A prosthetic finger needs a soft gripping face on its nylon tip. The tip offers a flat bed with two holes, 3 mm across and 2.2 mm deep, 7 mm apart along the finger; the tip is 12.6 mm wide and ends 10 mm beyond the bed's centre. Its end is cut off at 50 degrees under the pad's outer end, so that the bed itself ends 9.1 mm from its centre. Objects press anywhere on the face with up to 32 N. In a pinch the thumb's round nose meets the pad's outer end instead, along a line that leans 50 degrees from the bed's normal toward the fingertip, again with about 20 N. Skin grease and daily wear are to be expected. 600 a year.

NBR resists skin grease, and compression moulding needs only a simple mould, which suits 600 pads a year.

The pad is a rounded strip, 18.4 x 11.4 mm and 4 mm thick, so it stays inside the width of the tip. Its upper edge is rounded by 3.6 mm, which leaves no corner for an object to peel up. A full round at the outer end would reach 9.5 mm from the bed's centre and overhang the bed by 0.4 mm, a lip that can be caught and peeled. So this end is cut off upright at 8.9 mm, 0.2 mm inside the bed's edge.

A plain round end would let the thumb's nose slip off. The outer end is therefore cut to a flat that leans 50 degrees and faces the thumb squarely in the pinch. Above the upright cut, the flat is 2.4 mm long. Two pegs, 3 mm across and 2 mm long, fit the holes. They place the pad, but are too soft to take the sideways pull: of the thumb's 20 N, 15 N run along the bed, and on the pegs' 14 mm² that would be 1.1 MPa, about the shear modulus of the rubber. The adhesive on the flat back takes it over 173 mm², with 0.09 MPa, and also holds the pad down. It is a rubber-toughened cyanoacrylate, which bonds both NBR and nylon; both faces are roughened and wiped with alcohol first.

CAD program (build123d, mm):

```python
"""Finger pad."""

from build123d import *

PAD_W = 11.4
PAD_L = 19
PAD_H = 4
PEG_D = 3
PEG_PITCH = 7
PAD_BEVEL = 50
PAD_BEVEL_AT = 8
PAD_END = 8.9  # the bed ends at 9.1
DOWN = (Align.CENTER, Align.CENTER, Align.MAX)
CUT = Mode.SUBTRACT


def between(x0, x1, y0, y1, z0, z1):
    return Solid.make_box(x1 - x0, y1 - y0, z1 - z0, Plane((x0, y0, z0)))


def pad_bevel(under=0):
    """All beyond the flat on a finger pad's end."""
    return between(-10, 10, -12, 12, PAD_BEVEL_AT - under, 20).moved(Rot(-PAD_BEVEL, 0, 0))


with BuildPart() as pad:
    with BuildSketch():
        SlotOverall(PAD_L, PAD_W, rotation=90)
    extrude(amount=PAD_H)
    fillet(pad.edges().group_by(Axis.Z)[-1], PAD_H - 0.4)
    add(pad_bevel(), mode=CUT)
    add(between(-10, 10, PAD_END, 12, -1, PAD_H), mode=CUT)  # leaves no lip over the bed's edge
    # The pegs only place the pad; its back is glued to the bed
    with GridLocations(0, PEG_PITCH, 1, 2):
        Cylinder(PEG_D / 2, 2, align=DOWN)

result = pad.part
```
